Four of these hang under two T-slot beams and carry an engraver's gantry along two round rods.

- Each holds one linear ball bush: 10 mm bore, 19 mm outside, 29 mm long. Only the sleeve's rim may be touched at its ends; the wiper fills the inner 15.8 mm.
- The rod's axis lies 14 mm below the beam's underside and 28 mm above the desk.
- The beam is 40 mm long in the direction of travel. M4 slot nuts sit in two rows, 10 mm either side of its middle.
- The rear two also end the travel: their rear faces must meet the end plate, with up to 75 N each, while the beam's edge is still 10 mm from it.
- Load on a bush: about 40 N.
- A worn bush must be replaceable.
- The parts get their sideways place from the rods at assembly.
- Dusty indoor use; 1,600 a year.

A replaceable bush rules out glue, so it slips into a 19.03 mm bore between a shoulder and a circlip. The shoulder is a 16 mm through hole, which leaves the wiper free and touches only the sleeve. The groove, 20 mm across and 1.1 mm wide, starts 2 mm inside the rear face.

The block is 48 mm long. It starts 2 mm behind the beam's front edge, so its rear face stands 10 mm past the other edge and meets the end plate first. All four are alike, so there is one program and one spare part.

The section is 44 x 26 mm, with 14 mm above the axis and 12 mm below, which leaves 2.5 mm under the bore. Two M4 screws, one on each side of the bore, reach both slots. Their heads sink into 9.5 mm counterbores 7 mm deep, where the wall to the bush is still about 1.9 mm.

I mill it from aluminium 6061-T6 and anodise it. The bore gets a 0.5 mm lead-in so the bush enters straight.

The model, in build123d:

```python
"""Bush block."""

from functools import cache
from build123d import *

CLEAR = {3: 3.4, 4: 4.5, 5: 5.5}
LEAD_IN = 0.5
Y_AXIS_Z = 28
BUSH = (10, 19, 29, 22, 1.3)  # LM10UU: bore, outside, length, span over the grooves, groove
GANTRY_Z = 42
BLOCK_W = 44
BLOCK_UNDER = 12
BUSH_BLOCK_L = 48  # the rear pair ends the travel against the rear plate
BLOCK_SEAT = GANTRY_Z - Y_AXIS_Z
BLOCK_SCREWS = ((-15, 8), (15, 28))  # across, along
BLOCK_SINK = (9.5, 7)
BLOCK_SHOULDER, BLOCK_BORE = 16, 19.03  # the bush slips in between shoulder and circlip
CIRCLIP_GROOVE = (20, 1.1)
CIRCLIP_LAND = 2
BUSH_SEAT_L = BUSH[2] + CIRCLIP_GROOVE[1] + CIRCLIP_LAND
LOW = (Align.CENTER, Align.CENTER, Align.MIN)
HIGH = (Align.CENTER, Align.CENTER, Align.MAX)
RIGHT = (0, -1, 0)


def facing(at, way, x=None):
    """A place at a point, with its z axis along way."""
    return Location(Plane(at, x_dir=x, z_dir=way))


@cache
def seat(d, depth, edge=LEAD_IN, both_ends=False):
    """The room of a bore with a lead-in whose mouth is at the origin; it runs to -z."""
    with BuildPart() as bore:
        Cylinder(d / 2, depth, align=HIGH)
        Cone(d / 2, d / 2 + edge, edge, align=HIGH)
        if both_ends:
            with Locations((0, 0, -depth)):
                Cone(d / 2 + edge, d / 2, edge, align=LOW)
    return bore.part


def block(length):
    """A block along z round the origin, whose seat faces +y."""
    with BuildPart() as body:
        with BuildSketch():
            with Locations((0, -BLOCK_UNDER)):
                Rectangle(BLOCK_W, BLOCK_UNDER + BLOCK_SEAT, align=(Align.CENTER, Align.MIN))
        extrude(amount=length)
        with Locations(*[facing((x, -BLOCK_UNDER, z), RIGHT) for x, z in BLOCK_SCREWS]):
            CounterBoreHole(CLEAR[4] / 2, BLOCK_SINK[0] / 2, BLOCK_SINK[1])
    return body.part


blank, bore = block(BUSH_BLOCK_L), seat(BLOCK_BORE, BUSH_SEAT_L)
with BuildPart() as body:
    add(blank)
    Hole(BLOCK_SHOULDER / 2)
    with Locations((0, 0, BUSH_BLOCK_L)):
        add(bore, mode=Mode.SUBTRACT)
    with Locations((0, 0, BUSH_BLOCK_L - CIRCLIP_LAND)):
        Cylinder(CIRCLIP_GROOVE[0] / 2, CIRCLIP_GROOVE[1], align=HIGH, mode=Mode.SUBTRACT)

result = body.part
```
